Where a robot's upper arm meets its elbow, an opening 200 mm across gives access to the joint's screws, and a smaller one to a cable clamp 205 mm nearer the shoulder; one cover must close both to IP67. Taking the elbow axis as datum, with x pointing away from the shoulder and z pointing down when the arm is seen from outside with x to the right, the arm has a flat face with M6 threads at (98, ±69), (-41, ±113), (-186, 95) and (-194, -74) mm, under a foam gasket 1.2 mm thick when squeezed. Users also want M8 threads for hose brackets at (114, -24), (116, 6), (18, 115) and (-12, 116), and a closable hole into the arm at (56, -37). Production is 1,200 a year.

The six screws stand 138 to 169 mm apart, so the cover itself has to carry the gasket's pressure between them. A shallow dish is much stiffer than a flat plate of the same weight, and A356 cast in sand takes that shape with the bracket pads included.

The rim follows two circles, 130 mm in radius about the elbow and 96 mm about a point 175 mm nearer the shoulder. From it the sides slope to a flat crown 26 mm above the gasket, with a 5 mm wall. The edges of crown and rim are rounded, so that water runs off.

The four bracket threads sit on small pads near the edge, where the rim is solid. They end blind, 3 mm short of the sealing face, so a missing plug lets no water in. The fifth thread does go through: it is the closable hole, in a crown cast 11 mm thick there and spot-faced to 8.

The screw heads lie in 12 mm recesses. The one at (-41, 113) stands farthest in from the rim, and by itself would leave only 1.5 mm of metal to the hollow; a sand casting can be out by that much, and water would then get in past the gasket. So the hollow has a boss of 11 mm radius round that screw, which leaves 5 mm. The sealing face is milled, and the outside painted.

The part in CadQuery (millimetres):

```python
"""Arm cover.

X starts at the shoulder's axis, so the elbow axis lies at x = 905, z = 0. Y points out of the arm, whose flat face is at y = 178.
"""

import math
import cadquery as cq

STOCK = 3
DRAFT = 1.5
GASKET_GAP = 1.2
PITCH = 1.25  # M8
CLEARANCE = 6.6  # M6
COUNTERBORE = 12
ARM_TOP_FACE = 178
ARM_COVER, ARM_CROWN, ARM_CROWN_FACE = [(905, 0, 130), (730, 10, 96)], [(905, 0, 92), (730, 10, 73)], 205
ARM_COVER_SCREWS = [(0, (35, 110, -110, -35)), (1, (97, -103))]
COVER_PADS = [[(1019, -24), (1021, 6)], [(923, 115), (893, 116)]]  # pairs of plugged threads for dress packs
COVER_VENT = (961, -37)


def polar(radius, angle, about=(0, 0)):
    return about[0] + radius * math.cos(math.radians(angle)), about[1] + radius * math.sin(math.radians(angle))


def grown(circles, by):
    return [(u, v, r + by) for u, v, r in circles]


def along_rim(circles, angles, inset):
    """Screw places on a cover's rim."""
    return [polar(circles[k][2] - inset, angle, circles[k]) for k, some in angles for angle in some]


def outline(circles, y):
    """The band round two circles, at height y."""
    a, b = circles
    ahead = math.degrees(math.atan2(b[1] - a[1], b[0] - a[0]))
    lean = math.degrees(math.acos((a[2] - b[2]) / math.dist(a[:2], b[:2])))
    return (
        cq.Workplane("XZ", origin=(0, y, 0))
        .moveTo(*polar(a[2], ahead + lean, a))
        .threePointArc(polar(a[2], ahead + 180, a), polar(a[2], ahead - lean, a))
        .lineTo(*polar(b[2], ahead - lean, b))
        .threePointArc(polar(b[2], ahead, b), polar(b[2], ahead + lean, b))
        .close()
        .val()
    )


def banded(*sections):
    """A solid with straight flanks between outlines, each given as (circles, y)."""
    return cq.Workplane(obj=cq.Solid.makeLoft([outline(c, y) for c, y in sections], True))


ARM_COVER_HOLES = along_rim(ARM_COVER, ARM_COVER_SCREWS, 10)
DISH_RIM, DISH_WALL, DISH_GRIP = 8, 5, 5
COVER_PAD_FACE = ARM_CROWN_FACE - 6
UNDER = ARM_TOP_FACE + GASKET_GAP

# Shallow dish with a sloping edge and a flat crown
outside = (
    banded(
        (ARM_COVER, UNDER - STOCK),
        (grown(ARM_COVER, -1), UNDER + DISH_RIM),
        (ARM_CROWN, ARM_CROWN_FACE),
    )
    .faces(">Y").edges().fillet(12)
)
outside = outside.edges().filter(lambda e: abs(e.Center().y - UNDER - DISH_RIM) < 0.1).fillet(6)

# Drafted pads for the dress packs
for (x0, z0), (x1, z1) in COVER_PADS:
    foot = cq.Plane(
        origin=((x0 + x1) / 2, ARM_TOP_FACE + 4, (z0 + z1) / 2),
        xDir=(x1 - x0, 0, z1 - z0),
        normal=(0, 1, 0),
    )
    pad = (
        cq.Workplane(foot)
        .slot2D(math.dist((x0, z0), (x1, z1)) + 22, 22)
        .extrude(COVER_PAD_FACE + 2 - (ARM_TOP_FACE + 4), taper=DRAFT)
        .faces(">Y").edges().fillet(1.5)
    )
    outside = outside.union(pad)

hollow = banded(
    (grown(ARM_COVER, -19), UNDER - STOCK),
    (grown(ARM_COVER, -21), UNDER + DISH_RIM + 3),
    (grown(ARM_CROWN, -2), ARM_CROWN_FACE - DISH_WALL),
)
vent_boss = (
    cq.Workplane("XZ", origin=(COVER_VENT[0], ARM_CROWN_FACE - 2, COVER_VENT[1]))
    .circle(14)
    .extrude(9, taper=DRAFT)
    .faces("<Y").edges().fillet(3)
)
# The second screw stands farthest in from the rim; a boss keeps its recess clear of the hollow
screw_boss = (
    cq.Workplane("XZ", origin=(ARM_COVER_HOLES[1][0], ARM_CROWN_FACE - DISH_WALL, ARM_COVER_HOLES[1][1]))
    .circle(11.5)
    .extrude(ARM_CROWN_FACE - DISH_WALL - (ARM_TOP_FACE - STOCK), taper=DRAFT)
)
cover = outside.cut(hollow.cut(vent_boss).cut(screw_boss))

# Sealing face
cover = cover.cut(
    cq.Workplane("XY").box(800, 60, 600).translate((835, UNDER - 30, 0))
)

# Recessed screw holes
cover = (
    cover.copyWorkplane(cq.Workplane("ZX", origin=(0, UNDER + DISH_GRIP + 20, 0)))
    .pushPoints([(z, x) for x, z in ARM_COVER_HOLES])
    .cboreHole(CLEARANCE, COUNTERBORE, 20)
)

# Spot-faced M8 threads for the plugs
pilot = 8 - PITCH
pilot_depth = 11 + 3 * PITCH
plug = (
    cq.Workplane("XY")
    .polyline([
        (0, 5), (9, 5), (9, 0), (4, 0), (4, -11),
        (pilot / 2, -11), (pilot / 2, -pilot_depth), (0, -pilot_depth - 0.3 * pilot),
    ])
    .close()
    .revolve(360, (0, 0, 0), (0, 1, 0))
)
COVER_PLUGS = [(x, COVER_PAD_FACE, z) for pair in COVER_PADS for x, z in pair]
COVER_PLUGS.append((COVER_VENT[0], ARM_CROWN_FACE - 3, COVER_VENT[1]))
for spot in COVER_PLUGS:
    cover = cover.cut(plug.translate(spot))

result = cover
```
